Design the top plate of a robot's hull, which frames a large removable lid. We build 30 a year.

Datum: the centreline over the middle axle, y forward. The hull walls underneath are 4 thick, with outer faces at x = ±400, y = -935 and y = 1005. The edge skirts meet an octagon: ends at y = -950 and 1010, each 810 wide; sides at x = ±583, from y = -737 to 797. The lid needs a clear opening of 750 x 1,835, corner radius 30, from y = -885 to 950, and takes M6 screws 12 outside it, at most 250 apart.

The railing takes M6 at x = ±548, y = -625, -285, 225 and 565, and at x = ±430, 22 each side of y = -710 and 650. Two M16 spray bodies pass at (±465, 385).

The lid brings up to 2 kN. Rain and fire water stand on top.

The threads settle the thickness. With 6 mm of plate an M6 screw has a full diameter of thread, so I can tap the plate itself and need no nuts inside a sealed hull. The load hardly matters: the rim reaches at most 51 mm in from the hull wall, and the lid's 2 kN is spread all round it.

It is one flat piece of mild steel, laser cut and then drilled and tapped, with 40 M6 holes. Twenty-four of them hold the lid, at most 225 apart. The spray bodies get plain 17 mm holes.

The frame is narrowest at the ends, 60 mm in front and 65 behind, and 208 wide at the sides. It is welded to walls and skirts. The threads are masked when it is painted.

The model, in build123d:

```python
"""Deck plate."""

import math
from build123d import *

EDGE = 0.5  # play all round a spray body in its hole
DECK_Y = 30
DECK_T = 6
DECK_NOSE = 405  # half width of the end faces
BAND = (647, 788, 1077)  # the skirts' inner faces at their foot: half width, half length of the side, half length
CROWN_X, CROWN_Y = 583, 980
CROWN = (CROWN_X, CROWN_Y - (CROWN_X - DECK_NOSE) * (BAND[2] - BAND[1]) / (BAND[0] - DECK_NOSE), CROWN_Y)  # the same at the skirts' top, where they meet this plate
OPENING_X, OPENING_Y, OPENING_R = 375, (-885, 950), 30
LID_SCREW_LAP = 12
LID_SCREW_PITCH = 250
STUD_D = 16
POSTS = 9
POST_PITCH = 170
POST_X = 548
POST_Y = -30
FOOT_SCREWS = (-3.5, -1.5, 1.5, 3.5)
GATE_FOOT_X = 430
GATE_FOOT_SCREWS = 44
GATE_Y = [POST_Y + s * (POSTS - 1) * POST_PITCH / 2 for s in (-1, 1)]
MONITOR_Y = 385
DECK_SPRAY = (465, MONITOR_Y)


def grid(across, along):
    return [(i * across / 2, j * along / 2) for i in (-1, 1) for j in (-1, 1)]


OPENING_MID, OPENING = sum(OPENING_Y) / 2, (2 * OPENING_X, OPENING_Y[1] - OPENING_Y[0])
RAILING_HOLES = [(s * POST_X, POST_Y + k * POST_PITCH) for s in (1, -1) for k in FOOT_SCREWS]
GATE_HOLES = [(u, y + v) for y in GATE_Y for u, v in grid(2 * GATE_FOOT_X, GATE_FOOT_SCREWS)]


def rim_screws(opening, pitch=LID_SCREW_PITCH):
    """Screws round an opening, evenly spaced along its sides and its ends."""
    x, y = opening[0] / 2 + LID_SCREW_LAP, opening[1] / 2 + LID_SCREW_LAP
    run = y - OPENING_R
    along, across = math.ceil(2 * run / pitch), math.ceil(2 * x / pitch)
    return [(s * x, run * (2 * k / along - 1)) for s in (-1, 1) for k in range(along + 1)] + [(x * (2 * k / across - 1), s * y) for s in (-1, 1) for k in range(1, across)]


LID_HOLES = [(u, OPENING_MID + v) for u, v in rim_screws(OPENING)]


def octagon(half_width, half_side, half_length):
    """The deck's corners about its middle, counterclockwise from the left end of the rear face."""
    half = [(-DECK_NOSE, -half_length), (DECK_NOSE, -half_length), (half_width, -half_side), (half_width, half_side)]
    return [Vector(s * x, s * y) for s in (1, -1) for x, y in half]


with BuildPart() as deck:
    with BuildSketch():
        with Locations((0, DECK_Y)):
            Polygon(*octagon(*CROWN), align=None)
        with Locations((0, OPENING_MID)):
            RectangleRounded(*OPENING, OPENING_R, mode=Mode.SUBTRACT)
        with Locations(LID_HOLES + RAILING_HOLES + GATE_HOLES):
            Circle(6 / 2, mode=Mode.SUBTRACT)  # M6
        with Locations([(s * DECK_SPRAY[0], DECK_SPRAY[1]) for s in (-1, 1)]):
            Circle(STUD_D / 2 + EDGE, mode=Mode.SUBTRACT)
    extrude(amount=-DECK_T)

result = deck.part
```
